A palletizing robot stands on a hollow floor base folded from 3 mm steel sheet. Ribs across the base must carry the robot's pedestal so that the thin top doesn't bend.

Datum: the base's centreline at floor level.

- The underside of the top sheet is at 137 mm.
- The skirts' inner faces are at 422 mm to each side. The bends between top and skirts have a 3 mm inside radius.
- The pedestal stands on a pad 60 mm wide and 340 mm long, on the top sheet, centred over the rib.
- The worst rib sees 5 kN down or 3 kN up through this pad.
- The rib may be no wider than the pad.
- The base is open below, so the rib can be welded from there. It stands on a dry hall floor.
- 480 are needed a year.

Downward load should go straight to the floor, and upward pull should go to the skirts. A channel as high as the space does both. Its upper flange meets the top sheet, its lower flange stands on the floor, and its 844 mm length reaches both skirts for welding.

It is laser-cut from 3 mm S235 and bent twice, with 50 mm flanges. S235 welds readily to the base. As a beam between the skirts, it sees at most 3000 × 844 / 4 = 633 N m. With a section modulus of about 28,000 mm³ that is 23 MPa, so thicker sheet would only add mass.

The base's bends would foul square upper corners. A notch at each end, 4 mm along the rib and 12 mm deep, clears them and leaves the rest of the end free to weld.

The model, in build123d:

```python
"""Base rib. A channel that stands on the floor and is welded to the deck's underside and to both its skirts; notches clear the deck's bends."""

from build123d import *

BASE_H = 140
DECK_W = 850
BASE_T = 3
RIB_FLANGE = 50
RIB_LEN = DECK_W - 2 * BASE_T
RIB_NOTCH = (4, 12)
Z = Vector(0, 0, 1)
UNDER = (Align.CENTER, Align.CENTER, Align.MAX)
CUT = Mode.SUBTRACT


def folded(plane, t, *corners, radius=None):
    """The section of sheet t thick that is bent along these corners of its outer face, with the metal to their left."""
    points = [Vector(*corner) for corner in corners]
    ways = [(b - a).normalized() for a, b in zip(points, points[1:])]
    lefts = [Z.cross(way) for way in ways]
    inner = [points[0] + lefts[0] * t, *(p + (a + b) * (t / (1 + a.dot(b))) for p, a, b in zip(points[1:], lefts, lefts[1:])), points[-1] + lefts[-1] * t]
    with BuildSketch() as sketch:
        Polygon(*points, *inner[::-1], align=None)
        for p, q, a, b in zip(points[1:], inner[1:], ways, ways[1:]):
            outside, inside = (p, q) if a.cross(b).Z > 0 else (q, p)
            fillet(sketch.vertices().sort_by_distance(inside)[0], radius or t)
            fillet(sketch.vertices().sort_by_distance(outside)[0], (radius or t) + t)
    return plane * sketch.sketch


w, h = RIB_FLANGE / 2, BASE_H - BASE_T
with BuildPart() as rib:
    extrude(folded(Plane.XZ, BASE_T, (w, h), (-w, h), (-w, 0), (w, 0)), RIB_LEN / 2, both=True)
    with Locations((0, -RIB_LEN / 2, h), (0, RIB_LEN / 2, h)):
        Box(RIB_FLANGE, 2 * RIB_NOTCH[0], RIB_NOTCH[1], align=UNDER, mode=CUT)

result = rib.part
```
